- Backs the elastic pad that ends a robot arm's swing, to either side.
- Datum: shoulder axis, on the seat's top face; x is negative to the rear.
- Seat: steel plate with M8 threads at (−104, ±50) and 8 mm dowels at (−114, ±33). It ends at x = −134; its sides run from there, at y = ±24, to (−110, ±70).
- Pad: glued on in front from z = 8 to 33. Its back has two faces that meet at (−131, 0) and run to (−138, ±14).
- Load: 9 kN through the pad, square to one of those faces, at about z = 24.
- Room: the arm's underside sweeps over the seat at z = 16. A fixed ring of Ø203 stands round the axis.
- Dry, dusty hall; 20 a year.

The arm passes only 16 mm above the seat, so the fastening has to lie low and the post has to stand behind the arm's path. I mill both from one block: a base 8 mm thick and a post up to 33 mm. Hex heads of 5.3 mm on the base leave 2.7 mm under the arm.

The post is only 13 mm deep. The load's rearward part, 8 kN, acts 16 mm above the base and bends the post's foot with about 129 N m / 300 mm³ = 430 MPa. Mild steel would yield, and so would annealed 42CrMo4, at about 420 MPa. So it is 42CrMo4, quenched and tempered, which yields at 650 MPa or more.

The screws have clearance holes. Two reamed 8 mm holes bring the dowels to bear. The load acts to one side of the middle, so the worse dowel takes about 6.5 kN / 50 mm² = 130 MPa of shear. The seat ends under the post, so the load tips the base over the seat's edge. That pulls the two screws, 30 mm ahead of the edge, with 8 kN × 24 mm / 30 mm = 6.4 kN together, which two M8 hold easily. The base is hollowed to a radius of 102.5, 1 mm clear of the ring. The post's top edges are rounded by 1.5 mm.

The model, in build123d:

```python
"""Shoulder stop."""

from collections import namedtuple
from build123d import *

DOWN = (Align.CENTER, Align.CENTER, Align.MAX)
G18 = 9.73  # pipe thread G1/8, ISO 228
PITCH = {3: 0.5, 4: 0.7, 5: 0.8, 6: 1, 8: 1.25, G18: 0.907}
TAP_DRILL = {3: 2.5, 4: 3.3, 5: 4.2, 6: 5, 8: 6.8, G18: 8.8}
CLEAR = {3: 3.4, 4: 4.5, 5: 5.5, 6: 6.6, 8: 9}
Holes = namedtuple("Holes", "kind d points z depth way through sink", defaults=(-1, False, None))


def both_sides(half):
    """An outline that is symmetric about x, from its corners on the +y side."""
    return [*half, *((x, -y, *rest) for x, y, *rest in half[::-1])]


TUBE_D = 203
SADDLE_T = 3
SADDLE_R = 3
SADDLE_LINE = both_sides([(-76.3, 70), (-110, 70), (-134, 24)])  # the seat's outer edge
SADDLE_SCREWS, SADDLE_DOWELS = both_sides([(-104, 50)]), both_sides([(-114, 33)])
STOP_BASE, STOP_H, STOP_EDGE_R = 8, 33, 1.5  # the base's thickness, the height overall, and the radius on the post's top edges
STOP_POST = [(-131, 0, 6), *both_sides([(-138, 14, 2), (-145, 3, 2)])]
STOP_LINE = both_sides([SADDLE_LINE[0], (*SADDLE_LINE[1], SADDLE_R + SADDLE_T), STOP_POST[2]])  # the base's sides follow the seat's, and run on under the post
STOP_HOLES = [Holes("drill", CLEAR[8], SADDLE_SCREWS, STOP_BASE, STOP_BASE, through=True), Holes("ream", 8, SADDLE_DOWELS, STOP_BASE, STOP_BASE, through=True)]


def sink(*patterns):
    """Cuts sets of holes into the part that is being built. Blind threads and fits are drilled on a little further."""
    for h in patterns:
        core = {"tap": (TAP_DRILL.get(h.d), 2 * PITCH.get(h.d, 0)), "ream": (h.d - 0.2, 1)}.get(h.kind)
        steps = [(h.d, h.depth), *([h.sink] if h.sink else []), *([(core[0], h.depth + core[1])] if core and not h.through else [])]
        with Locations(*[Location((x, y, h.z), (180 * (h.way > 0), 0, 0)) for x, y in h.points]):
            for d, depth in steps:
                Cylinder(d / 2, depth, align=DOWN, mode=Mode.SUBTRACT)


def outline(corners):
    """A flat shape from its corners (x, y) or (x, y, size): a size above 0 is a radius, one below 0 a chamfer."""
    with BuildSketch() as flat:
        with BuildLine():
            Polyline(*[c[:2] for c in corners], close=True)
        make_face()
        for x, y, size in (c for c in corners if len(c) > 2):
            corner = flat.vertices().sort_by_distance((x, y, 0))[0]
            fillet(corner, size) if size > 0 else chamfer(corner, -size)
    return flat.sketch


def raised(shape, z, height, mode=Mode.ADD):
    extrude(Pos(0, 0, z) * shape, height, dir=(0, 0, 1), mode=mode)


def stop_plan():
    with BuildSketch() as flat:
        add(outline(STOP_LINE))
        Circle(TUBE_D / 2 + 1, mode=Mode.SUBTRACT)
    return flat.sketch


with BuildPart() as stop:
    raised(stop_plan(), 0, STOP_BASE)
    raised(outline(STOP_POST), STOP_BASE, STOP_H - STOP_BASE)
    fillet(stop.edges().group_by(Axis.Z)[-1], STOP_EDGE_R)
    sink(*STOP_HOLES)

result = stop.part
```
